- Job: in a service cabinet with 230 V equipment, keep a leaking fill hose from wetting the electrics.
- Datum: inner face of the front wall for depth, top of the cabinet's shelf for height, centreline for width.
- Hose: 13 mm bore. It comes up through an opening in the shelf, 76 wide and 58 deep from the wall, and leaves forward through the wall at height 653.
- A 5 mm reinforcing plate lies on the wall from height 579 to 710, wider than the duct.
- The roof is at height 731. Below the shelf is the wet bay.
- Shelf and wall are painted sheet steel, welded.
- No load but the hose's weight.
- 200 a year.

Water from a split hose should fall back into the wet bay, so the hose gets its own shaft and the cabinet's wall serves as the fourth side. A channel of 1.5 mm DC01 with two bends is enough, since it carries nothing. It welds to wall and shelf and is painted with them.

The channel is 84 wide and 62 deep outside. It stands on the shelf with 4 mm of overlap round the opening, so drips inside run down through it. They first meet a ledge 2.5 mm wide at the channel's foot, and stitch welds alone would let them creep out onto the shelf. So the seams are closed with sealant between the welds, and so is the 1 mm gap under the reinforcing plate on each side. The depth also gives the hose room to turn forward.

It is 708 high and ends 55 mm above the hose's outlet, so drips and sideways jets at the bend are still caught. An upward jet needs a lid: through an open top, 23 mm under the roof, water would be thrown against the roof and could come down on the 230 V equipment. So a lid of the same sheet, 84 x 57, closes the top within the channel's height and turns the jet back down the shaft. One continuous weld joins it to the channel, and another joins its front edge to the reinforcing plate before the roof goes on. The reinforcing plate would hold the channel off the wall, so both side edges are cut back by 5 mm from height 577 up. The edges then lie against wall and plate alike.

The model, in CadQuery:

```python
"""Hose duct. The front wall's inner face lies at x = 617, the top of the shelf at z = 421.5 and the centreline at y = 0; x runs to the back and z up."""

import cadquery as cq

PANEL_T = 1.5
PLATE_T = 5
THIN_T = 2
STATION_X = (615, 910)
STATION_Z = (55, 1153)
FILL_ARM_Z = 1075
SHELF_Z = 420
DUCT_HALF = 42
DUCT_DEPTH = 62

front, top = STATION_X[0] + THIN_T, FILL_ARM_Z + 55
bottom = SHELF_Z + PANEL_T
notch = FILL_ARM_Z - 76
corner = (False, True, False)

# the channel's hollow, open to the front and below
hollow = (
    cq.Workplane("XY", origin=(front, 0, bottom))
    .box(DUCT_DEPTH - PANEL_T, 2 * (DUCT_HALF - PANEL_T), top - PANEL_T - bottom, centered=corner)  # the lid, welded watertight, stops an upward jet
    .edges("|Z and >X")
    .fillet(PANEL_T)
)

duct = (
    cq.Workplane("XY", origin=(front, 0, bottom))
    .box(DUCT_DEPTH, 2 * DUCT_HALF, top - bottom, centered=corner)
    .edges("|Z and >X")
    .fillet(2 * PANEL_T)
    .cut(hollow)
    .cut(
        cq.Workplane("XY", origin=(0, 0, notch))
        .box(front + PLATE_T, 2 * DUCT_HALF, STATION_Z[1] - notch, centered=corner)
    )
)

result = duct
```
